The junction box on a robot's welding gun needs a cover that also carries all its plug sockets. Datum: centre of the box.

- Box: 115 × 90 mm outside with 3 mm corners, opening 97 × 76 mm. A 1 mm rubber gasket lies on the rim. M4 tapped holes at x ±53, y ±34.
- Sockets: eight, at x ±12.5 and ±37.5, y ±17. Each has an M16 × 1.5 thread with one flat 7 mm from its centre, toward +y. It comes from behind with a 20 mm flange, and its thread stands 10 mm out. A nut 3 mm high, 19 mm across flats, holds it.
- One circuit board is soldered to the pins of all eight sockets, so none may be turned out of line.
- Plugs are pulled by hand; spatter and splashes.
- Quantity: 300 a year.

Eight sockets share one board, so their angles matter as much as their places. Each hole is therefore D-shaped, with 0.1 mm of play all round. The socket's flat sets its angle to within about 3° while the nut is tightened. That turn moves a pin 2.5 mm from the socket's centre by 0.14 mm, and with the socket 0.1 mm off its place by up to 0.22 mm, but the board's holes give it only 0.15 mm. So the nuts are first run up by hand and the board is put on the pins, which lines the sockets up; then the nuts are tightened, and the pins soldered last.

A laser cuts D-holes as easily as round ones, so I make the lid from flat aluminium sheet, 3 mm thick, with no second operation on its shape. Lid and nut together take 6 mm of the socket's 10 mm thread, which leaves 4 mm standing out.

The outline follows the box, 115 × 90 mm with 3 mm corners, so no edge overhangs. Four plain 4.5 mm holes take M4 cap screws. Their heads, 4 mm high, stay on top, as the sheet is too thin to sink them.

The part in FreeCAD (millimetres):

```python
"""Box lid."""

import math

import FreeCAD as App
import Part
from FreeCAD import Vector

T1_8 = 3.04
STACK_HALF = 57.5
BOX_HALF = 45
SOCKET_FLAT = 7
SOCKET_PLAY = 0.1
SOCKETS = [(x, y) for y in (17, -17) for x in (-37.5, -12.5, 12.5, 37.5)]  # the last is the robot's
M4 = (4, 0.7)
M16F = (16, 1.5)
CLEARANCE = {4: (4.5, 8), 5: (5.5, 10), 6: (6.6, 11), 8: (9, 14), 10: (11, 17.5), 12: (13.5, 20)}  # hole, counterbore


def corners(x, y, z):
    return [(i * x, j * y, z) for j in (-1, 1) for i in (-1, 1)]


LID_SCREWS = corners(53, 34, 0)


def socket_section(play):
    """A socket's thread with its flat, which sets its angle."""
    r, flat = M16F[0] / 2 + play, SOCKET_FLAT + play
    half = math.sqrt(r**2 - flat**2)
    left, right = Vector(-half, flat, 0), Vector(half, flat, 0)
    arc = Part.Arc(left, Vector(0, -r, 0), right).toShape()
    line = Part.LineSegment(right, left).toShape()
    return Part.Face(Part.Wire([arc, line]))


plate = Part.makeBox(2 * STACK_HALF, 2 * BOX_HALF, T1_8, Vector(-STACK_HALF, -BOX_HALF, 0))
plate = plate.makeFillet(3, [e for e in plate.Edges if abs(e.CenterOfMass.z - T1_8 / 2) < 0.01])

socket = socket_section(SOCKET_PLAY).extrude(Vector(0, 0, T1_8))
sockets = [socket.translated(Vector(x, y, 0)) for x, y in SOCKETS]

hole, counterbore = CLEARANCE[M4[0]]
screws = [Part.makeCylinder(hole / 2, T1_8, Vector(*spot)) for spot in LID_SCREWS]

result = plate.cut(sockets + screws)
Part.show(result)
```
